A sprue picker's column is turned aside by hand for mould changes. This part joins the column to the fixed foot and is the bearing it turns on.

- Datum: the vertical swivel axis. Foot and column are aluminium castings with flat round faces, 160 mm across.
- Foot: recess 60 mm in diameter, 6 mm deep. Column: recess 70 mm in diameter, 4 mm deep.
- Four M10 screws come down through the column at ±17 mm along and ±65 mm across the frame, and reach 10 mm below its face.
- A 16 mm clamp screw passes through the middle; its 17 × 30 mm needle bearing rests on this part.
- An 8 mm index pin passes through at radius 66 mm, toward the frame.
- A 6 mm stop pin, fixed at radius 45 mm on the opposite side, stands 5 mm down into the foot's groove.
- Load: 300 N weight and 180 N m tipping. Greased, turned only by hand.
- 400 a year.

The part must centre two castings, carry the column and slide on aluminium, so I make it of steel: S235, turned on both sides and blackened. A greased steel face of 160 mm is bearing enough for hand turning.

The flange is 12 mm thick. The M10 screws engage over 10 mm, one diameter, and end 2 mm short of the sliding face. Under 180 N m the most loaded screw sees about 180 000 × 97 / 26 800 = 650 N, which is little for M10.

Below, a 59.95 mm spigot turns in the foot's recess; at 5.5 mm long it leaves 0.5 mm under it, so the flange carries the weight. Above, a 69.95 mm pilot, 3 mm high, centres the column and gives the needle bearing its seat. The 17 mm bore clears the clamp screw.

The holes are made on the mill: four M10 threads, 8 mm for the index pin, and 5.98 mm so that the stop pin presses in.

The model, in build123d:

```python
"""Swivel ring."""

from build123d import *

Z = Vector(0, 0, 1)
ADD = Mode.ADD
CUT = Mode.SUBTRACT
BOTH = (-1, 1)


def seats(out, points):
    """The places of screws, nuts or holes: each on its face, with Z along out."""
    return [Plane(origin=p, z_dir=out).location for p in points]


PLAY = 0.05
FLANGE_R = 80
FOOT_TOP = 118
RING_TOP = 130
FLANGE_TOP = 143
SPIGOT_D, SPIGOT_H, PILOT_D, PILOT_H = 60, 6, 70, 3
SWIVEL_PIN_R = 45
SWIVEL_PIN_D = 6
FLANGE_SCREWS = seats(Z, [(i * 17, j * 65, FLANGE_TOP) for i in BOTH for j in BOTH])
CLAMP_M = 16
INDEX_R = 66
INDEX_D = 8


def outline(corners, plane=Plane.XY):
    """A sketch through corners (u, v), or (u, v, radius) where they are rounded."""
    clockwise = sum(a[0] * b[1] - a[1] * b[0] for a, b in zip(corners, [*corners[1:], corners[0]])) < 0
    with BuildSketch(plane) as sketch:
        Polygon(*[c[:2] for c in corners[::-1 if clockwise else 1]], align=None)
        for u, v, *radius in corners:
            if any(radius):
                fillet(sketch.vertices().sort_by_distance((u, v, 0))[0], radius[0])
    return sketch.sketch


def turned(rows, at=Location(), mode=ADD):
    """Rows (diameter, height) revolved about Z of a place."""
    plane = Plane(at * Plane.XZ.location)
    revolve(outline([(d / 2, *rest) for d, *rest in rows], plane), Axis(at.position, Plane(at).z_dir), mode=mode)


def peg(places, d, span, mode=ADD):
    """A cylinder on each place, over a span of its Z."""
    with Locations(*[at * Pos(0, 0, sum(span) / 2) for at in places]):
        Cylinder(d / 2, abs(span[1] - span[0]), mode=mode)


def drill(places, d, depth, start=0):
    peg(places, d, (-start - depth, -start), CUT)


spigot, pilot, bore = SPIGOT_D - PLAY, PILOT_D - PLAY, CLAMP_M + 1
low, high = FOOT_TOP - SPIGOT_H + 0.5, RING_TOP + PILOT_H
with BuildPart() as ring:
    turned([(bore, low), (spigot - 1, low), (spigot, low + 0.5), (spigot, FOOT_TOP), (2 * FLANGE_R - 1, FOOT_TOP), (2 * FLANGE_R, FOOT_TOP + 0.5),
            (2 * FLANGE_R, RING_TOP - 0.5), (2 * FLANGE_R - 1, RING_TOP), (pilot, RING_TOP), (pilot, high - 0.5), (pilot - 1, high), (bore, high)])
    drill(FLANGE_SCREWS, 10, FLANGE_TOP - FOOT_TOP)
    drill([Pos(-INDEX_R, 0, RING_TOP)], INDEX_D, RING_TOP - FOOT_TOP)
    drill([Pos(SWIVEL_PIN_R, 0, RING_TOP)], SWIVEL_PIN_D - 0.02, RING_TOP - FOOT_TOP)

result = ring.part
```
